One hinge axis in a toy robot joins three pieces: the chest, the roof panel and the head. Please design the pin.

Measure x from the middle, alike on both sides. The chest's two ABS lugs lie at x = 11.4 to 14.0, with holes of 1.98 mm, and the pin must stand still in them. The roof's lugs lie at 6.6 to 9.2, with holes of 2.2 mm, and turn on it. The head's carrier fills the space between -6.4 and 6.4, with a bore of 2.15 mm, and turns as well.

Take 30 N across the pin, from the two roof lugs together, when a child forces the robot. The pin goes in from the left during assembly and must never work its way out. Indoor use, 200,000 a year.

All three pieces share one axis, so a single pin runs right through. Two short ones would leave the head's carrier without support in the middle.

Half of the 30 N acts at each roof lug, 4.8 mm from the middle of the chest's lug. That makes 15 x 4.8 = 72 N mm. On a 2 mm pin it gives 72 / 0.785 = 92 MPa, which plain low-carbon steel bears without hardening. It is headed from wire, which wastes almost nothing.

The pin is 28 mm long under the head, enough to pass through both chest lugs. The head is 3.6 mm across and 0.8 mm high, and stops the pin at the left lug. A short knurl rolled under it bites into that lug and keeps the pin from turning or creeping out. The plain shank is only 0.02 mm over its hole, a grip that ABS loses in time. The knurl is therefore 2.2 mm across, 0.22 mm over the hole, and 2 mm long, right under the head. It enters the left lug last, and so passes none of the bores that turn on the pin. The far end is tapered, to find the five bores in turn.

CAD program (build123d, mm):

```python
"""Nape pin. Its axis is z here, the brief's x: z = 0 lies under the head, at x = 14 on the left, and the pin runs toward -z."""

from build123d import *

PIN = 2.0
PIN_HEAD_D, PIN_HEAD_H = 3.6, 0.8
NAPE_PIN = 28.0
KNURL_D, KNURL_L, KNURL_GROOVES = 2.2, 2.0, 16  # under the head, where it bites into the left lug


def pin_profile(length, d=PIN, journal=None):
    """journal: the diameter and length of a thicker part under the head."""
    wide, long = journal or (d, 0)
    rim, step = (wide + PIN_HEAD_D - PIN) / 2, [(d / 2, -long), (wide / 2, -long)] if journal else []
    return [(0, -length), (d / 2 - 0.25, -length), (d / 2, -length + 0.4), *step, (wide / 2, 0), (rim, 0), (rim, PIN_HEAD_H - 0.3), (rim - 0.4, PIN_HEAD_H), (0, PIN_HEAD_H)]


profile = pin_profile(NAPE_PIN)

with BuildPart() as part:
    with BuildSketch(Plane.XZ):
        Polygon(*profile, align=None)
    revolve(axis=Axis.Z)
    # the rolled knurl: its grooves lie as far below the shank as its ridges stand out
    Cylinder(KNURL_D / 2, KNURL_L, align=(Align.CENTER, Align.CENTER, Align.MAX))
    groove = (KNURL_D - PIN) * 2**0.5  # side of the square whose corner cuts it
    with PolarLocations(KNURL_D / 2, KNURL_GROOVES):
        Box(groove, groove, KNURL_L, rotation=(0, 0, 45), align=(Align.CENTER, Align.CENTER, Align.MAX), mode=Mode.SUBTRACT)

result = part.part
```
